Four floor panels meet over one support, and this part carries their corners. Datum: its top face, on the axis; x and y follow the joints.

- Below: a rod's flat collar, 40 mm across, with a 14.7 mm spigot that may not pass the top face.
- Above: a plastic gasket lies flat on the diagonal arms. Its four hooks hang on the diagonals, with legs 51 mm from the axis and barbs that reach in to 50.3 mm, 3.2 mm below the datum. Two pegs, 3 mm thick, stand at (34, 19.5) and (-34, -19.5).
- Optional bars along x and y have side walls centred 12.5 mm either side of the axis, which reach in to 30 mm from the centre. A 4.2 mm tapping screw holds each, 32 mm out.
- Loads: 16 kN over a central 50 mm square, or 3.5 kN at (26, 26).
- Conducts static charge. 400,000 a year.

The gasket needs flat arms on the diagonals and the bars need supports along x and y, so one flat plate does both. It is 6 mm S355 steel, laser-cut, turned and drilled, then zinc plated after the rod is welded on. Punches for the 3 mm slits would break in steel this thick, so it isn't blanked.

The outline is an 84 mm square with its corners cut 50.8 mm from the axis. That puts the edge 0.5 mm over the gasket's barbs and 0.2 mm clear of their legs. Beyond 49 mm radius, the underside is turned back until 3 mm of steel is left. That leaves 0.2 mm of play above the barbs, and the gasket's hooks fit as they are.

Slits 3 mm wide, from 30 mm outward, let the bars' walls straddle four spokes, each 22 mm wide. At 6 mm the spokes need no grooves, and the middle lies flat on the collar.

Peg holes are 3.5 mm, for easy entry. Screw holes are also 3.5 mm, and can take an earth lug. A 4.2 mm tapping screw would jam or shear in 6 mm of steel, so each screw hole is widened to 5 mm from below, 3 mm deep, which leaves 3 mm for the thread. The top face stays flat under the bars and the lug. These holes are drilled, as a laser would harden their walls.

Under 16 kN, about half the load lies outside the collar's rim, on average 5 mm out. Round the rim's 126 mm that gives 8000 × 5 / (126 × 6² / 6) = 53 MPa, well below the 355 MPa yield.

The off-centre load is harder on the plate, and sets its thickness. With 3.5 kN at (26, 26), an arm sees 3500 × 5.7 / (24 × 6² / 6) = 139 MPa where it is narrowest, between the slits. It is worse at the collar's rim, 20 mm out, where the lever is 36.8 - 20 = 16.8 mm and a quarter of the plate is 40 mm wide: 3500 × 16.8 / (40 × 6² / 6) = 245 MPa, still below yield. A 3 mm plate would reach 980 MPa there, 2.8 times yield. The load should move inward as the head tips, but this needs a load test, and the sum doesn't count on it.

The rod fits as it is: its spigot, 3 mm long, centres the plate and ends 3 mm below the top face. The collar sits 3 mm lower than it would under a 3 mm plate, so the pedestal's lowest setting is 3 mm higher.

CAD program (OpenSCAD, mm):

```openscad
// Head plate. Flat plate with four arms for the gasket and four spokes; its top is z = 0.

$fn = 96;

GASKET_TIP = 52;
HOOK_T = 1;
HOOK_PLAY = 0.2;
PEG_AT = [34, 19.5];
HEAD_T = 6;         // 3 mm would yield under a load on one arm
HEAD_W = 84;
HEAD_R = 1.5;
HEAD_TIP = GASKET_TIP - HOOK_T - HOOK_PLAY;
SPOKE_W = 22;       // an optional stringer straddles each spoke
SLIT_W = 3;
SLIT_ROOT = 30;
LAND_T = 3;         // left above the gasket's barbs, and for the screws' threads
TIP_FROM = 49;      // radius of the turned step
RELIEF_D = 5;       // width of the screw holes below their threads
SCREW_HOLE = 3.5;   // for the 4.2 mm screw of a stringer, or of the floor's earth lug
SCREW_AT = 32;
PEG_HOLE = 3.5;
SPIGOT_HOLE = 15;

slit_length = HEAD_W - 2 * SLIT_ROOT;
eps = 0.01;

module slit() {
    hull()
        for (s = [-1, 1])
            translate([s * (slit_length - SLIT_W) / 2, 0])
                circle(d = SLIT_W);
}

module at_screws() {
    for (a = [0 : 90 : 270])
        rotate(a)
            translate([SCREW_AT, 0])
                children();
}

module outline() {
    difference() {
        offset(r = HEAD_R)
            offset(delta = -HEAD_R)
                difference() {
                    intersection() {
                        square(HEAD_W, center = true);
                        rotate(45)
                            square(2 * HEAD_TIP, center = true);
                    }
                    for (a = [0 : 90 : 270], s = [-1, 1])
                        rotate(a)
                            translate([HEAD_W / 2, s * (SPOKE_W + SLIT_W) / 2])
                                slit();
                }
        circle(d = SPIGOT_HOLE);
        at_screws()
            circle(d = SCREW_HOLE);
        for (s = [-1, 1])
            translate(s * PEG_AT)
                circle(d = PEG_HOLE);
    }
}

// Cut from below: a step round the arms' tips, and the wide part of each screw hole
module relief() {
    translate([0, 0, -HEAD_T - eps])
        linear_extrude(HEAD_T - LAND_T + eps) {
            difference() {
                circle(r = HEAD_W);
                circle(r = TIP_FROM, $fn = 360);
            }
            at_screws()
                circle(d = RELIEF_D);
        }
}

difference() {
    translate([0, 0, -HEAD_T])
        linear_extrude(HEAD_T)
            outline();
    relief();
}
```
